This piece hangs a wheel drive under a robot's base plate. One design serves all four corners: 80,000 a year, dry rooms.

Datum: z = 0 is the plate's underside, x = 0 the drive's flat inner face, with x pointing inboard. The plate is 3.5 mm thick and has slots for M3, 7.2 x 3.2 mm, centred at (15.5, ±7), long in y, and at (8.5, 0), long in x. The drive is held by two M3 screws along x, at y = 0, z = -7.25 and -24.75, with nuts on the inboard side.

The wheel's middle is at x = -36.5, y = 19.5, and the floor at z = -49.5. The floor pushes up with 2.1 N and sideways with 1.7 N.

Stay above z = -31 and within x = 23. Screw heads of 4.5 mm sit under the plate at (10.5, ±14).

Two flat faces at a right angle, both taking screws: that is a bent strip. In 1.5 mm mild steel a progressive die pierces, bends and parts it, and black paint is enough for dry rooms.

The worst section is at the upper drive hole. The moment there is 2.1 x 36.5 + 1.7 x 42.25 = 150 N mm. The strip is 19 mm wide less a 3.3 mm hole, so the stress is 150/5.9 = 25 MPa, far below yield.

The foot's three holes form a triangle, at (15.5, ±6) and (9.5, 0). Each lies within its slot's travel, and as the slots run both ways, the bracket is held in x and y. The 19 mm width also passes between the neighbouring screw heads.

The inside bend radius of 1.5 mm ends 3 mm below the plate, so the upper nut, whose corner comes to 4.1 mm, sits flat. The foot is 19.5 mm long and the leg 28 mm, with rounded corners.

The model, in build123d:

```python
"""Bracket. The foot lies under z = 0 and points along +X; the leg's outer face is x = 0."""

from build123d import *

GRID = 14
SHEET_T, BEND_R = 1.5, 1.5
BRACKET_W, FOOT_L, LEG_L, BRACKET_R = 19, 19.5, 28, 3.5
BRACKET_HOLE = 3.3
FOOT_TRIANGLE = 6
AXLE_DROP = 16
MOUNT_X = 19.5
MOUNT_SPAN = 17.5
BRACKET_X = 43.5
FOOT_SCREW_X = 2 * GRID
FOOT_HOLES = [(BRACKET_X - FOOT_SCREW_X, -FOOT_TRIANGLE), (BRACKET_X - FOOT_SCREW_X, FOOT_TRIANGLE), (BRACKET_X - FOOT_SCREW_X - FOOT_TRIANGLE, 0)]
MOUNTS = [(MOUNT_X, side * MOUNT_SPAN / 2) for side in (-1, 1)]

with BuildPart() as bracket:
    with BuildSketch(Plane.XZ) as section:
        Polygon((0, 0), (0, -LEG_L), (SHEET_T, -LEG_L), (SHEET_T, -SHEET_T), (FOOT_L, -SHEET_T), (FOOT_L, 0), align=None)
        fillet(section.vertices().sort_by_distance((SHEET_T, -SHEET_T, 0))[0], BEND_R)
        fillet(section.vertices().sort_by_distance((0, 0, 0))[0], BEND_R + SHEET_T)
    extrude(amount=BRACKET_W / 2, both=True)
    fillet(bracket.edges().filter_by(Axis.Z).group_by(Axis.X)[-1] + bracket.edges().filter_by(Axis.X).group_by(Axis.Z)[0], BRACKET_R)
    with Locations(*FOOT_HOLES):
        Hole(BRACKET_HOLE / 2, SHEET_T)
    with BuildSketch(Plane.YZ):
        with Locations(*[(0, y - AXLE_DROP) for _, y in MOUNTS]):
            Circle(BRACKET_HOLE / 2)
    extrude(amount=SHEET_T, mode=Mode.SUBTRACT)

result = bracket.part
```
